Below the seam on a jewellery box's front, a plate backs two lock posts and spreads their load into the wooden wall, which is 8 mm thick. It shows, and with a matching plate on the lid it should read as one disc of 25 mm radius centred on the seam; the two must never touch as the lid shuts. The posts' feet are 4 mm wide, centred 5 mm either side of the middle, and run from 2 to 16 mm below the seam. M2 × 12 screws come through the wall into each post at 7 and 13 mm down, and need 3 mm of thread there. Two 1.4 mm nails with 3 mm heads hold the plate at ±17 mm, 10 down. Lifting the locked lid pulls 20 N on the posts, 6 mm out from the plate. The yearly need is 1,500.

I cut this plate from 0.8 mm brass C260. The screws have 4 mm left after the wall, so the plate can be 1 mm thick at most; 0.8 leaves 3.2 mm of thread. It need not be stiff in itself, because the wall backs it all over and the posts' heels press it onto the wood.

The outline is a half disc that stops 0.2 mm short of the seam. With the same on the lid, the plates stay 0.4 mm apart. The two corners at the seam are rounded to 1 mm, so they don't catch a finger.

Four 2.2 mm holes clear the M2 screws and two 1.7 mm holes clear the nails, whose heads still cover them. At this quantity laser cutting needs no die. Tumbling takes off the burr, and polishing gives the face its finish.

The part in CadQuery (millimetres):

```python
"""Body plate, drawn upside down: the origin is the middle of the seam, and +Y runs down the wall."""

import math

import cadquery as cq

SHEET = 0.8
LEAF_R = 1
PIN_HOLE = 1.7
PLATE_D, PLATE_GAP, PLATE_PINS = 50, 0.2, [(-17, 10), (17, 10)]
POST_PITCH = 5
SCREW_HOLE, SCREW_Z = 2.2, (7, 13)
BODY_SCREWS = [(x, z) for x in (-POST_PITCH, POST_PITCH) for z in SCREW_Z]
screws = BODY_SCREWS

half_chord = math.sqrt((PLATE_D / 2) ** 2 - PLATE_GAP**2)

result = (
    cq.Workplane("XY")
    .moveTo(-half_chord, PLATE_GAP)
    .lineTo(half_chord, PLATE_GAP)
    .threePointArc((0, PLATE_D / 2), (-half_chord, PLATE_GAP))
    .close()
    .extrude(SHEET)
    .edges("|Z")
    .fillet(LEAF_R)
    .faces(">Z")
    .workplane(origin=(0, 0, 0))
    .pushPoints(PLATE_PINS)
    .hole(PIN_HOLE)
    .faces(">Z")
    .workplane(origin=(0, 0, 0))
    .pushPoints(screws)
    .hole(SCREW_HOLE)
)
```
